Along the top of a linear axis runs an open groove, 1,048 mm long between two end walls, that has to be closed against dust by something a fitter can push in by hand and lift out with a blade. Measured down from the top face, the groove is 11 mm wide for the first 1.2 mm, narrows to 9.2 mm between two ribs down to 3.5 mm, and is 11 mm wide again to its floor at 7.5 mm. Its edges and inner corners are rounded to 0.4 mm. A carriage passes 1 mm above the top face at up to 4.5 m/s, so nothing may stand proud; the strip carries no load, and 400 are needed a year.

A long, thin, springy section with no load suits extruded PVC, cut to length.

The head is 10.8 mm wide and 1.2 mm high. It rests on the ribs and ends flush with the top face. Its lower corners, 0.1 mm from the groove's walls, have a 0.3 mm chamfer: left sharp, they would land on the 0.4 mm rounding there and hold the head up to 0.14 mm proud. Two legs 0.7 mm thick go down between the ribs, with a barb on each that reaches 0.4 mm under its rib. The head is hollowed to 0.7 mm between them, which makes the legs 4.8 mm long inside, so they bend easily and still clear the floor by 2 mm. Their tips are drawn in by 0.2 mm to find the gap.

The barbs slope on both faces: the lower slope lets the strip snap in, and the upper one lets it come out again without breaking. At 1,046 mm the strip leaves 1 mm at each end wall for the blade.

The model, in CadQuery:

```python
"""Clip strip. Heights count up from the underside of the axis's profile; its top face is at 65."""

import cadquery as cq

TOOTH_PITCH, TEETH, BELT_TEETH = 10, 16, 244
FEED = TEETH * TOOTH_PITCH
CENTRES = (BELT_TEETH * TOOTH_PITCH - FEED) / 2
AXIS_X = 46
BODY_L = CENTRES - 2 * AXIS_X
BODY_H = 65
RIB_GAP, RIB_Z, RIB_TOP = 9.2, 61.5, 63.8
STRIP_W, STRIP_H, STRIP_T, BARB, PRY_GAP = 10.8, 5.5, 0.7, 0.4, 2
HEAD_CHAMFER = 0.3  # Clears the 0.4 rounding between the groove's walls and ribs
STRIP_L = BODY_L - PRY_GAP


def clip_strip_section():
    leg, tip = RIB_GAP / 2, BODY_H - STRIP_H
    # Thin legs with barbs under the channel's ribs, ramped both ways; a blade lifts the strip at its end
    side = [
        (STRIP_W / 2, BODY_H),
        (STRIP_W / 2, RIB_TOP + HEAD_CHAMFER),
        (STRIP_W / 2 - HEAD_CHAMFER, RIB_TOP),
        (leg, RIB_TOP),
        (leg, RIB_Z + BARB / 2),
        (leg + BARB, RIB_Z - BARB / 2),
        (leg + BARB, RIB_Z - 0.5),
        (leg - 0.2, tip),
        (leg - STRIP_T, tip),
        (leg - STRIP_T, BODY_H - STRIP_T),
    ]
    other_side = [(-y, z) for y, z in reversed(side)]
    return cq.Workplane("YZ").polyline(side + other_side).close()


length = STRIP_L

result = clip_strip_section().extrude(length / 2, both=True)
```
